A stacker's two forks are welded to the front of one upright plate; the lifting carriage is welded behind and around it. Heights are from the floor with the forks down, widths from the middle.

- Each fork, centred at 209, brings 7.4 kN, acting 650 ahead of the plate.
- Its webs meet the plate from 118 to 139 and from 279 to 300, down to height 20.
- Between its webs a block, 35 thick, is welded to them and to the plate's front, from height 90 to 210.
- Behind each fork a 20 mm cheek, centred at 235, takes the load to the mast.
- Side posts begin at 327; a top bar's underside is at 301.
- Fixed legs, 120 wide and centred at 209, pass through up to height 77.
- Two guide sleeves with 16 mm spigots are pressed in at width 42, height 130.
- A cable gland M12 x 1.5 sits in the middle at 255. A box needs M5 threads at widths 43 and 155, height 200.
- 200 a year.

Each fork's 4.8 kN m comes in at the webs, but the cheek stands between them. The 35 mm block takes most of it across; the plate has to join webs, block and cheek, and to tie both forks, posts and bar into one frame. I laser-cut it from 15 mm S355, which welds to all of them. It is 654 wide, to fit between the posts, and its upper edge meets the bar at 301.

The legs decide the lower edge. Two notches, 140 wide and up to height 84, clear them by 10 at each side and 7 above. The notches end flush with the inner faces of the webs. Beside them, tongues reach down to 20, so the webs are backed over their full depth, with 4 mm to spare beyond the outer ones for a fillet. Elsewhere the lower edge lies at 30.

The 16 mm holes are reamed for the press fit, and the gland's and box's holes are tapped.

The part in FreeCAD (millimetres):

```python
"""Carriage plate."""

import FreeCAD as App
import Part
from FreeCAD import Vector

SIDES = (-1, 1)  # either side of a middle
FORK_Y = 209
GLAND_THREAD = (12, 9, 1.5)  # of a cable gland: M12, depth, pitch
PLATE_T = 15
CARRIAGE_HALF = 382
CARRIAGE_Z = 30
CARRIAGE_TOP = 326
POST_W = 55
BAR_H = 25
FORK_W = 182
FORK_T = 6
FORK_TOP = 90
SPINE_T = 15
HEEL_H = 70
BETWEEN_SPINES = FORK_W / 2 - FORK_T - SPINE_T
GUIDE_Y = 42
GUIDE_SPIGOT = 16
FLAP_Z = 130
SWITCH_CABLE_Z = 255


def mirror_u(half):
    return half + [(-u, v) for u, v in reversed(half)]


def drill(shape, points, d):
    """Holes right through."""
    return shape.cut([Part.makeCylinder(d / 2, PLATE_T + 2, Vector(-1, y, z), Vector(1, 0, 0)) for y, z in points])


JUNCTION_Y = 99
JUNCTION_Z = 200
JUNCTION_SCREW = 56

w, notch, under, heel, flank = CARRIAGE_HALF - POST_W, BETWEEN_SPINES, FORK_TOP - FORK_T, FORK_TOP - HEEL_H, FORK_W / 2 + 4
half = [(FORK_Y - flank - 10, CARRIAGE_Z), (FORK_Y - flank, heel), (FORK_Y - notch, heel), (FORK_Y - notch, under), (FORK_Y + notch, under), (FORK_Y + notch, heel),
        (FORK_Y + flank, heel), (FORK_Y + flank + 10, CARRIAGE_Z), (w, CARRIAGE_Z), (w, CARRIAGE_TOP - BAR_H)]
points = [Vector(0, y, z) for y, z in mirror_u(half)]
plate = Part.Face(Part.makePolygon(points + points[:1])).extrude(Vector(PLATE_T, 0, 0))

# upper corners of the notches
corners = [e for e in plate.Edges if abs(e.CenterOfMass.z - under) < 1e-6 and abs(e.Length - PLATE_T) < 1e-6]
plate = plate.makeFillet(3, corners)

plate = drill(plate, [(s * GUIDE_Y, FLAP_Z) for s in SIDES], GUIDE_SPIGOT)
plate = drill(plate, [(0, SWITCH_CABLE_Z)], GLAND_THREAD[0])
plate = drill(plate, [(JUNCTION_Y + s * JUNCTION_SCREW, JUNCTION_Z) for s in SIDES], 5)

result = plate
Part.show(result)
```
